Under the gear that turns the robot's head hangs a servo motor, linked to it by a belt. I need the part between motor and gear housing, 200 a year.

Distances are from the gear's vertical axis. The housing offers a flat underside with four M5 threads at 76 mm (across) × 28 mm (radially), centred 70 mm out. The motor points upward. It is 60 mm square, with a 50 mm pilot and four 5.5 mm screw holes on a 70 mm circle, and weighs 0.93 kg. Its pulley, 41 mm over the flanges, is already on the shaft when the motor is fitted.

To lay the belt on, the motor's axis must come in to 66 mm; to tension it, it must go out as far as 71.5 mm. Both are done from below. The belt pulls up to 90 N: 90 N m / (50 × 0.7) / 28.6 mm.

The housing has a step 34 mm out, and a fixed column, with a seal in its mouth, begins 107.5 mm out. Dry surroundings, 15 to 40 °C.

The motor must slide 5.5 mm and still stand square to its belt, so it gets a flat plate that slides under the housing. The plate is milled from 6061-T6, 10 mm thick, which gives the motor's M5 threads two diameters of length.

A 50 mm bore centres the motor's pilot and lets the 41 mm pulley through.

Four slots, 11 × 5.5 mm, run radially. They are set 1.25 mm outward of the motor's axis, so the plate can go 4 mm in and 1.5 mm out from its middle place at 70 mm. The slots lie 38 mm to either side, beyond the motor's 30 mm, so their screws are reached from below with the motor in place. That makes the plate 92 mm wide.

The inner edge is straight and stays 2 mm off the housing's step when pushed fully in. The outer edge is an arc of 104 mm radius about the gear's axis. Drawn fully out, it still clears the column's seal by 2 mm.

The model, in CadQuery:

```python
"""Turn motor plate.

The origin is on the motor's axis, in the underside, where the motor's flange sits. Z points up and Y outward;
with the plate in its middle place, the gear's axis is at Y = -70.
"""

import math
import cadquery as cq

CLEARANCE = {2: 2.4, 2.5: 2.9, 3: 3.4, 4: 4.5, 5: 5.5, 6: 6.6}
LEAD_IN = 0.5
MOTOR_SQUARE = 60
MOTOR_PILOT = 50
MOTOR_PCD = 70
TURN_MOTOR_Y = 70
TURN_MOTOR_SLACK = 4
TURN_MOTOR_PLAY = 1.5
MOTOR_PLATE_W = 92
MOTOR_PLATE_T = 10
MOTOR_PLATE_R = 104

half_width = MOTOR_PLATE_W / 2
shoulder_y = math.sqrt(MOTOR_PLATE_R**2 - half_width**2) - TURN_MOTOR_Y

plate = (
    cq.Workplane("XY")
    .moveTo(-half_width, -MOTOR_SQUARE / 2)
    .lineTo(half_width, -MOTOR_SQUARE / 2)
    .lineTo(half_width, shoulder_y)
    .threePointArc((0, MOTOR_PLATE_R - TURN_MOTOR_Y), (-half_width, shoulder_y))
    .close()
    .extrude(MOTOR_PLATE_T)
    .edges("|Z")
    .fillet(8)
)

# Motor pilot, with a lead-in on the underside
plate = (
    plate.faces(">Z")
    .workplane(origin=(0, 0, 0))
    .hole(MOTOR_PILOT)
    .edges(cq.selectors.NearestToPointSelector((0, 0, 0)))
    .chamfer(LEAD_IN)
)

# Motor screws
plate = (
    plate.faces(">Z")
    .workplane(origin=(0, 0, 0))
    .polarArray(MOTOR_PCD / 2, 45, 360, 4)
    .hole(5)
)

# Slots for the plate screws
plate = (
    plate.faces(">Z")
    .workplane(origin=(0, 0, 0))
    .center(0, (TURN_MOTOR_SLACK - TURN_MOTOR_PLAY) / 2)
    .rarray(76, 28, 2, 2)
    .slot2D(CLEARANCE[5] + TURN_MOTOR_SLACK + TURN_MOTOR_PLAY, CLEARANCE[5], 90)
    .cutThruAll()
)

result = plate
```
